A teaching drone lands on two carbon skid tubes. Their cut ends are sharp, and need closing.

- Tube: 10 mm outside, 8 mm inside, with a 0.5 mm chamfer at the end.
- A foam sleeve, 19 mm across, sits on the tube and stops 12 mm short of its end. The cap must fit in that length and must not touch the floor before the sleeve does.
- It is pushed on by hand, without glue, and has to stay on through hard landings and knocks in handling.
- Sun, dust and grass; 4,000 a year.

A cap that grips without glue and takes knocks should be rubber. EPDM also stands sunlight. It is pressed in a simple mould over a pin.

The bore is 9.5 mm, so the 10 mm tube stretches it by 5% and is held by that alone. It is 11 mm deep, which leaves 1 mm to the foam sleeve. A 0.3 mm lead-in helps it over the tube's chamfer.

Outside it measures 12.4 mm at the mouth, for a wall of about 1.5 mm, well inside the sleeve's 19 mm. The end is 2 mm thick and rounded to 1.5 mm, since it takes the knocks. A 1.5 mm hole through it lets air out; otherwise trapped air could push the cap off again.

The model, in CadQuery:

```python
"""Skid cap."""

from math import radians, tan
import cadquery as cq

DRAFT = 1
CAP_D, CAP_BORE, CAP_L, CAP_END, CAP_R, CAP_VENT_D = 12.4, 9.5, 13, 2, 1.5, 1.5
EDGE = 0.3  # lead-in and broken edge


def half_section(points):
    """(radius, z) points of a round piece."""
    return cq.Workplane("XZ").polyline(points).close()


def cap_hollow():
    r, floor = CAP_BORE / 2, CAP_L - CAP_END
    return half_section([(0, 0), (r + EDGE, 0), (r, EDGE), (r, floor), (0, floor)])


top_r = CAP_D / 2 - CAP_L * tan(radians(DRAFT))

cap = (
    half_section([(0, 0), (CAP_D / 2, 0), (top_r, CAP_L), (0, CAP_L)])
    .revolve(360, (0, 0, 0), (0, 1, 0))
    .faces(">Z")
    .edges()
    .fillet(CAP_R)
    .cut(cap_hollow().revolve(360, (0, 0, 0), (0, 1, 0)))
    .faces(">Z")
    .workplane(origin=(0, 0, CAP_L))
    .hole(CAP_VENT_D)
)

result = cap
```
